Lower half of a desktop audiometer; it carries boards and sockets. Datum: table z = 0, x forward, y across, origin mid-case. It stands on 3 mm feet.

The seam passes z 46.5 at x = 0 and falls 5° forward; its outline spans x −103.6 to 99, y ±146. Along the sides and front the upper half's edge stays 0.5 mm above the seam; its rebate starts 1.75 mm inside that outline and ends 2.25 above the seam. Four M3 screws rise from below, leaning 10° forward, and clamp at (−58.7, ±100, 59.4) and (53.6, ±100, 39.6).

Boards lie at z 13.5 on 2.9 mm screws at (−90.9, −77.5), (−89.9, 43.5), (−60.9, −26), (−56.9, 66.5), (−47.9, 26.5), (−11.9, 62), (−11.9, −22.5) and (−11.9, −77.5). An upright socket panel, 196 × 48.5 × 2, has its inner face at x −96.9, lower edge at z 6.2; leave y ±90 open behind it above z 12. A ledge along its top edge, 187.6 wide and 2 thick, reaches back to x −103.9 at z 52.7 to 54.7 and must pass too.

Hand pushes reach 50 N. 1,500 a year.

Posts, grooves and screw seats in one piece call for injection moulding, in flame-retardant ABS with 2.5 mm walls. I pull it upright and avoid slides. The sides lean outward, and the rear opening, 184 mm wide at its sill, runs out at the seam. It widens by 3° a side to 188.6 at z 52.7, so the panel's ledge passes with 0.5 to spare at each end.

The leaning screws are the hard part. Each well is a cone whose axis lies halfway between screw and pull, 5° from both, with sides at 6°. That leaves 1° of draft and a straight path for the driver.

The floor's top is at z 5.5, so eight posts 8 mm high bring the boards to 13.5. Ribs 2.5 mm high stiffen the floor between them. Upright grooves hold the panel's ends with 0.2 mm play at its faces and 0.7 at its edges by the floor; their draft of 0.55° widens this to 0.7 and 1.2 at the top. A lip 1 mm thick and 2 high enters the rebate with 0.25 mm to spare; the wall thickens below to carry it. Beside the grooves the rear wall is thick and may sink slightly.

The part in FreeCAD (millimetres):

```python
"""Bottom shell."""

import math

import FreeCAD as App
import Part
from FreeCAD import Vector


def corners(x, y):
    return [(i * x, j * y) for i in (-1, 1) for j in (-1, 1)]


def shift(x, y, z):
    return App.Placement(Vector(x, y, z), App.Rotation())


SLOPE, PANEL_Z = 10, 64  # the slope of the control panel on the upper half, and the height of its middle
PANEL = App.Placement(Vector(0, 0, PANEL_Z), App.Rotation(Vector(0, 1, 0), SLOPE))
WALL, RIB, ROOT_R = 2.5, 1.4, 0.6
SEAM_TILT, SEAM_DROP, REVEAL = 5, 17, 0.5  # the seam slopes half as much as the panel
FOOT_H = 3
SEAM_Z = PANEL_Z - SEAM_DROP - REVEAL
FLOOR_Z = FOOT_H + WALL
TUB_ROWS = [(0, -101.6, 61, 131.5, 3, 8), (0.08, -101.8, 69, 134.5, 3, 7), (0.3, -102.2, 81, 140, 2.5, 6),
            (0.63, -102.9, 91.7, 144.3, 2, 5), (1, -103.6, 99, 146, 1.5, 4)]
LIP_INSET = 2
LIP_T = 1
LIP_H = 2
CASE_SCREWS = corners(57, 100)
CASE_BOSS_H = 10
FLANGE_T = 0.6
WELL_D, WELL_TAPER, WELL_HOLE = 8, 6, 3.8  # the wells take the driver at the panel's slope
POST_D = 6
PILOT_D = 2.3
FLOOR_RIBS_X, FLOOR_RIBS_Y, FLOOR_RIB_H = (-40, 25), (-50, 35), 3
OVERLAY_SINK, OVERLAY_T, ADHESIVE_T, RETAINER_T, SPACER_T, CIRCUIT_T = 0.1, 0.26, 0.05, 0.05, 0.15, 0.8
BACKING_T = 0.25  # these layers of the upper half's keypad only serve here to set the height of the screw seats
OVERLAY_Z = -OVERLAY_SINK - OVERLAY_T
ADHESIVE_Z = OVERLAY_Z - ADHESIVE_T
RETAINER_Z = ADHESIVE_Z - RETAINER_T
SPACER_Z = RETAINER_Z - SPACER_T
CIRCUIT_Z = SPACER_Z - CIRCUIT_T
RECESS_Z = CIRCUIT_Z - BACKING_T
TRAY_Z = RECESS_Z - WALL
REAR_X, REAR_T, REAR_W, REAR_H = -96.9, 2, 196, 48.5  # plastic, so that it joins no socket to another
REAR_PLAY, EDGE_PLAY = 0.2, 0.7  # at the panel's faces and edges: the jack nuts set its place
OPENING_W, SILL_H, GUIDE_T = 184, 3, 2.2
POST_H = 8
AUDIO_SCREWS = [(-26.5, 49), (77.5, 6), (26, 36), (-62, 85), (22.5, 85), (77.5, 85)]
USB_FRONT = 15
USB_AT = (-55, USB_FRONT - REAR_T)
USB_SCREWS = [(11.5, -6), (-11.5, 27)]
REAR = App.Placement(Vector(REAR_X, 0, FLOOR_Z), App.Rotation(Vector(0, 0, 1), -90))
AUDIO_BOARD = REAR * shift(0, 0, POST_H)
USB_BOARD = AUDIO_BOARD * shift(*USB_AT, 0)
CASE_SEATS = [PANEL * shift(*at, TRAY_Z - CASE_BOSS_H - FLANGE_T) for at in CASE_SCREWS]


def placed(solid, places):
    """Copies of a solid at several places."""
    copies = []
    for place in places:
        copy = solid.copy()
        copy.Placement = place * solid.Placement
        copies.append(copy)
    return copies


def loft(plans):
    return Part.makeLoft(plans, True, False, False, 8)


def seam_depth(x, middle):
    """How deep a shell is at x: both grow shallower toward the front."""
    return middle - x * math.tan(math.radians(SEAM_TILT))


def outline(z, tilt, rear, front, side, r_rear, r_front):
    """A shell's outline on a tilted plane."""
    stretch = 1 / math.cos(math.radians(tilt))
    x0, x1 = rear * stretch, front * stretch
    a, b = r_rear, r_front
    k = 1 - math.sqrt(0.5)
    plan = Part.Wire([
        Part.LineSegment(Vector(x0 + a, -side, 0), Vector(x1 - b, -side, 0)).toShape(),
        Part.Arc(Vector(x1 - b, -side, 0), Vector(x1 - k * b, -side + k * b, 0), Vector(x1, -side + b, 0)).toShape(),
        Part.LineSegment(Vector(x1, -side + b, 0), Vector(x1, side - b, 0)).toShape(),
        Part.Arc(Vector(x1, side - b, 0), Vector(x1 - k * b, side - k * b, 0), Vector(x1 - b, side, 0)).toShape(),
        Part.LineSegment(Vector(x1 - b, side, 0), Vector(x0 + a, side, 0)).toShape(),
        Part.Arc(Vector(x0 + a, side, 0), Vector(x0 + k * a, side - k * a, 0), Vector(x0, side - a, 0)).toShape(),
        Part.LineSegment(Vector(x0, side - a, 0), Vector(x0, -side + a, 0)).toShape(),
        Part.Arc(Vector(x0, -side + a, 0), Vector(x0 + k * a, -side + k * a, 0), Vector(x0 + a, -side, 0)).toShape(),
    ])
    plan.Placement = App.Placement(Vector(0, 0, z), App.Rotation(Vector(0, 1, 0), tilt))
    return plan


def shell_body(rows, face, seam, wall=0):
    """The solid between a shell's flat face and its seam, or the room that lies a wall's thickness inside it."""
    way, plans = math.copysign(1, seam - face), []
    for k, (share, rear, front, side, r_rear, r_front) in enumerate(rows):
        before, after = rows[max(k - 1, 0)], rows[min(k + 1, len(rows) - 1)]
        lift = wall * (1 - share)

        def inset(column, x):
            rise, run = (after[0] - before[0]) * seam_depth(x, abs(seam - face)), after[column] - before[column]
            return wall if share == 1 else (wall * math.hypot(rise, run) - lift * run) / rise

        plans.append(outline(face + share * (seam - face) + way * lift, way * share * SEAM_TILT, rear + wall, front - inset(2, front),
                             side - inset(3, 0), max(r_rear - wall, 0.8), max(r_front - wall, 0.8)))
    return loft(plans)


def tub_body(wall=0):
    return shell_body(TUB_ROWS, FOOT_H, SEAM_Z, wall)


def seam_outline(inset, rise=0):
    """The bottom shell's outline at the seam, set in from its skin."""
    _, rear, front, side, _, r_front = TUB_ROWS[-1]
    return outline(SEAM_Z + rise, SEAM_TILT, rear + inset, front - inset, side - inset, 0.8, r_front + 1.5 - inset)


def seam_prism(inset):
    """The lip's height above the seam, set in from the skin."""
    return Part.Face(seam_outline(inset)).extrude(Vector(0, 0, LIP_H))


def well(grow):
    """A screw well under its seat: it opens both along the mould's pull and along the screw."""
    depth = PANEL_Z
    top = Part.makeCircle(WELL_D / 2 + grow, Vector(0, 0, grow - WALL))
    bottom = Part.makeCircle(
        WELL_D / 2 + grow + depth * math.tan(math.radians(WELL_TAPER)),
        Vector(depth * math.tan(math.radians(SLOPE / 2)), 0, -depth),
    )
    return loft([Part.Wire([top]), Part.Wire([bottom])])


def rectangle(x, z, length, width):
    """A rectangle centred on the x axis."""
    x0, x1, y = x - length / 2, x + length / 2, width / 2
    return Part.makePolygon([Vector(x0, -y, z), Vector(x1, -y, z), Vector(x1, y, z), Vector(x0, y, z), Vector(x0, -y, z)])


def opening():
    """The rear wall's opening: it runs out at the seam, so that the mould needs no slide."""
    spread = 2 * PANEL_Z * math.tan(math.radians(3))
    x, z = REAR_X - REAR_T - 2, FLOOR_Z + SILL_H
    return loft([rectangle(x, z, 4, OPENING_W), rectangle(x, z + PANEL_Z, 4 + spread, OPENING_W + spread)])


def guide_outline(height):
    """A guide's section at a height above its root, drawn in by the draft on every side."""
    draft = height * math.tan(math.radians(0.55))
    z = FLOOR_Z - 0.5 + height
    groove_rear, groove_front = REAR_X - REAR_T - REAR_PLAY, REAR_X + REAR_PLAY
    groove_end = REAR_W / 2 + EDGE_PLAY
    rear, front = groove_front + GUIDE_T - 10 + draft, groove_front + GUIDE_T - draft
    outer = groove_end + GUIDE_T - draft
    inner_rear, inner_front = (OPENING_W - 4) / 2 + draft, (REAR_W - 6) / 2 + draft
    up = Vector(0, 0, 1)
    edges = [
        Part.makeCircle(draft, Vector(groove_front, groove_end, z), up, 0, 90),
        Part.LineSegment(Vector(groove_front, groove_end + draft, z), Vector(groove_rear, groove_end + draft, z)).toShape(),
        Part.makeCircle(draft, Vector(groove_rear, groove_end, z), up, 90, 180),
    ]
    edges += Part.makePolygon([
        Vector(groove_rear - draft, groove_end, z),
        Vector(groove_rear - draft, inner_rear, z),
        Vector(rear, inner_rear, z),
        Vector(rear, outer, z),
        Vector(front, outer, z),
        Vector(front, inner_front, z),
        Vector(groove_front + draft, inner_front, z),
        Vector(groove_front + draft, groove_end, z),
    ]).Edges
    return Part.Wire(edges)


def make_bottom_shell():
    _, _, front, side, _, _ = TUB_ROWS[-1]
    shell = tub_body().fuse(seam_prism(LIP_INSET))

    # the wall thickens under the lip
    room = tub_body(WALL).common(loft([seam_outline(LIP_INSET + LIP_T + 1, -PANEL_Z), seam_outline(LIP_INSET + LIP_T)]))
    shell = shell.cut(room).cut(seam_prism(LIP_INSET + LIP_T))

    above_floor = Part.makeBox(4 * front, 4 * side, PANEL_Z, Vector(-2 * front, -2 * side, FLOOR_Z - 1))
    shell = shell.multiFuse([solid.common(above_floor) for solid in placed(well(WALL), CASE_SEATS)])

    ribs = [Part.makeBox(RIB, 2 * side, FLOOR_RIB_H, Vector(x - RIB / 2, -side, FLOOR_Z - 0.5)) for x in FLOOR_RIBS_X]
    ribs += [
        Part.makeBox(front - FLOOR_RIBS_X[0], RIB, FLOOR_RIB_H, Vector(FLOOR_RIBS_X[0], y - RIB / 2, FLOOR_Z - 0.5))
        for y in FLOOR_RIBS_Y
    ]
    ribs = ribs[0].multiFuse(ribs[1:]).removeSplitter()

    # upright grooves hold the rear panel's ends over their whole height
    guide = loft([guide_outline(0.25), guide_outline(REAR_H + EDGE_PLAY + 0.5)])
    guides = [guide, guide.mirror(Vector(0, 0, 0), Vector(0, 1, 0))]
    within = tub_body(WALL / 2)
    shell = shell.multiFuse([solid.common(within) for solid in [ribs] + guides])

    well_holes = [
        Part.makeCylinder(WELL_HOLE / 2, 2 * WALL, seat.multVec(Vector(0, 0, -WALL / 2)) - Vector(0, 0, WALL))
        for seat in CASE_SEATS
    ]
    for tool in placed(well(0), CASE_SEATS) + well_holes + [opening()]:
        shell = shell.cut(tool)

    screws = [AUDIO_BOARD * shift(*at, 0) for at in AUDIO_SCREWS] + [USB_BOARD * shift(*at, 0) for at in USB_SCREWS]
    post = Part.makeCone(POST_D / 2 + 0.2, POST_D / 2, POST_H, Vector(0, 0, -POST_H))
    pilot = Part.makeCone(PILOT_D / 2 - 0.1, PILOT_D / 2, POST_H + 1, Vector(0, 0, -POST_H - 1))
    shell = shell.multiFuse(placed(post, screws))
    for tool in placed(pilot, screws):
        shell = shell.cut(tool)

    roots = [
        edge
        for edge in shell.Edges
        if isinstance(edge.Curve, Part.Circle)
        and abs(edge.Curve.Center.z - FLOOR_Z) < 0.01
        and edge.isClosed()
        and edge.Curve.Radius > POST_D / 2
    ]
    return shell.makeFillet(ROOT_R, roots)


result = make_bottom_shell()
Part.show(result)
```
